A servo in a foam aircraft works rudder and nose wheel at once, through this horn. Heights in millimetres from the lower end of the servo's spline.
- Spline: 28 teeth, 4.8 over the tips, 4.3 at the roots, from 0 to 3.2. No play on it, yet removable.
- Held by an M2 x 5 pan-head screw, head 4.0 across; the shaft's thread begins at 3.1.
- Two pushrods of 0.9 wire, hooked in at 13 to 23 from the axis in steps of 2, on lines 142 degrees apart.
- Up to 0.137 N m: 6 N at the 23 radius, 10.5 N at 13.
- The case's turret lies at -2.2, and a small cap beside it at -1.75.
- Nothing above 8.8, screw included.
- 100,000 a year; the mould has no side cores.

Glass-filled nylon, PA6-GF30, is stiff and tough enough for a thin lever, and moulding gives the socket, arms and holes in one shot with everything along the axis.

Each arm has six 1.0 mm holes and tapers from 7.2 to 3.4 mm wide. At the hub's edge it is 6.65 wide and 1.6 thick, so 6 N at 23 mm bends it to 6 x 19.4 / 11.8, about 10 MPa.

The arms lie at the top of a 5.0 mm hub, well above the turret and its cap. Below the arms the hub is 7.1 mm across, which leaves about 1.1 mm round the spline.

The socket tapers slightly: 0.015 mm free at its mouth and 0.015 tight at its floor. It starts by hand, and the screw draws it home without play. The 1.6 mm floor bears on the spline's end and carries the screw head.

The model, in CadQuery:

```python
"""Horn. The top face lies at z = 0, and the arms spread about +x."""

import math
import cadquery as cq

DRAFT = 0.6
EDGE_R = 0.2
FIT = 0.05  # the hub is this much smaller a side below the arms
DECK_TOP = 15.7
LEAD_IN = 0.1
WHEEL_FACE = 1.0
WHEEL_GAP = 0.35
NOSE_L = 0.2
WHEEL_A_Z, WHEEL_B_Z, WHEEL_C_Z, OUTPUT_Z = [DECK_TOP + NOSE_L + k * (WHEEL_FACE + WHEEL_GAP) for k in range(4)]
OUTPUT_L = 12.75
SPLINE_TEETH, SPLINE_D, SPLINE_ROOT_D, SPLINE_L = 28, 4.8, 4.3, 3.2
SLEEVE_Z = OUTPUT_L + LEAD_IN - SPLINE_L
HORN_TOP, HORN_H, HUB_D, ARM_T = 34.4, 5.0, 7.2, 1.6
ARM_L, ARM_TIP_W, ARM_TIP_R, ARM_SPREAD = 24.7, 3.4, 1.4, 142
HOLE_D, HOLE_FIRST, HOLE_PITCH, HOLES = 1.0, 13, 2, 6
HORN_FLOOR = HORN_TOP - OUTPUT_Z - SLEEVE_Z - SPLINE_L
HORN_BORE = 2.2
HORN_TAPER = 0.015  # the socket is this much free at its mouth and tight at its floor, so the screw draws it home without play


def polar(radius, degrees):
    return radius * math.cos(math.radians(degrees)), radius * math.sin(math.radians(degrees))


def spline_points(more=0.0):
    """The corners of the serration: flat tips and roots, each a fifth of the pitch wide."""
    corners = ((SPLINE_D, -0.1), (SPLINE_D, 0.1), (SPLINE_ROOT_D, 0.4), (SPLINE_ROOT_D, 0.6))
    return [polar(d / 2 + more, (k + part) * 360 / SPLINE_TEETH) for k in range(SPLINE_TEETH) for d, part in corners]


arm = (
    cq.Workplane("XY")
    .polyline([(0, -HUB_D / 2), (ARM_L, -ARM_TIP_W / 2), (ARM_L, ARM_TIP_W / 2), (0, HUB_D / 2)])
    .close()
    .extrude(-ARM_T)
    .edges("|Z")
    .edges(">X")
    .fillet(ARM_TIP_R)
)

horn = cq.Workplane("XY").circle(HUB_D / 2).extrude(-ARM_T)
for side in (-1, 1):
    horn = horn.union(arm.rotate((0, 0, 0), (0, 0, 1), side * ARM_SPREAD / 2))

hub = (
    cq.Workplane("XY", origin=(0, 0, -ARM_T))
    .circle(HUB_D / 2 - FIT)
    .extrude(ARM_T - HORN_H, taper=DRAFT)
)
horn = horn.union(hub).edges("<Z").fillet(EDGE_R)

horn = (
    horn.pushPoints(
        [polar(HOLE_FIRST + k * HOLE_PITCH, side * ARM_SPREAD / 2) for side in (-1, 1) for k in range(HOLES)]
    )
    .hole(HOLE_D)
)

# Socket for the 28-tooth spline
socket = (
    cq.Workplane("XY", origin=(0, 0, -HORN_H))
    .polyline(spline_points(HORN_TAPER))
    .close()
    .workplane(offset=HORN_H - HORN_FLOOR)
    .polyline(spline_points(-HORN_TAPER))
    .close()
    .loft(ruled=True)
)
lead_in = cq.Solid.makeCone(
    SPLINE_D / 2 + LEAD_IN, SPLINE_ROOT_D / 2 - LEAD_IN, 0.45, pnt=cq.Vector(0, 0, -HORN_H)
)
horn = horn.cut(socket).cut(cq.Workplane(obj=lead_in)).pushPoints([(0, 0)]).hole(HORN_BORE)

result = horn
```
